When a towed trolley swings right round, the tractor's tow arm runs into a rubber buffer on each side. Design what holds the buffer.

Datum: the arm's vertical pivot axis, and the upper face of the 10 mm steel base plate. The buffer is 40 mm across with an M8 × 23 stud. Its back must stand 67 mm ahead of the axis, with its centre 66 mm to the side and 27 mm above the base. The base ends 62 mm from the centreline. A removable cover fills the space up to 42 mm from it and must still lift off.

A trolley of 150 kg at 0.3 m/s brings 6.75 J. The buffer yields at 250 N/mm, so it peaks at 1.84 kN, pushing forward. Worn buffers are changed on site. We use 200 of these parts a year, half of them on each side of the vehicle.

The push comes 27 mm above the base, so the foot is the weak place. It bends with 1,840 × 27 = 50 N m.

The cover and the base's edge leave little footing. The plate starts 43 mm from the centreline, 1 mm clear of the cover, so only 19 mm of it stands on the base. At 10 mm thickness the section modulus is 19 × 10² / 6 = 317 mm³ and the stress 158 MPa. The buffer's centre lies outside the footing, and the twist brings that to about 180 MPa, which S355 carries with a factor of nearly two. At 6 mm it would be about 440 MPa and the plate would fold.

It is laser-cut and welded upright on the base. The outline reaches 21 mm from the stud's centre, so the whole 40 mm buffer is backed, and its outer corners are rounded to 20 mm to follow it.

The stud screws into an M8 thread right through the plate, so a worn buffer is changed by hand. The plate is the same from both faces and serves left and right.

CAD program (CadQuery, mm):

```python
"""Stop plate. X forward, Y outward from the centreline, Z up.

The origin is on the stud's axis, midway through the plate: 72 mm ahead of the pivot axis, 66 mm to the side and 27.2 mm above the base.
DECK_Z, BRIDGE_Z, BASE_Z and STOP_Z are heights above the floor.
"""

import cadquery as cq

SKIN = 1.2
THIN = 2
SLAB = 10
DECK_Z = 205
BRIDGE_Z = DECK_Z - SKIN
BASE_Z = BRIDGE_Z + SLAB
BOX_HALF = 42
BUFFER = (40, 25, 8, 23)  # across, high, stud, its length; at 250 N/mm, a trolley that swings in at 0.3 m/s squeezes it 7 mm with 1.8 kN
STOP_Y = 66
STOP_Z = 241
STOP_R = BUFFER[0] / 2 + 1

y0 = BOX_HALF + 1 - STOP_Y
z0 = BASE_Z - STOP_Z

stop = (
    cq.Workplane("XY", origin=(0, y0, z0))
    .box(SLAB, STOP_R - y0, STOP_R - z0, centered=(True, False, False))
    .edges("|X and >Y")
    .fillet(BUFFER[0] / 2)
    .edges("|X and <Y and >Z")
    .fillet(2 * THIN)
    .faces(">X")
    .workplane(origin=(0, 0, 0))
    .hole(BUFFER[2])
)

result = stop
```
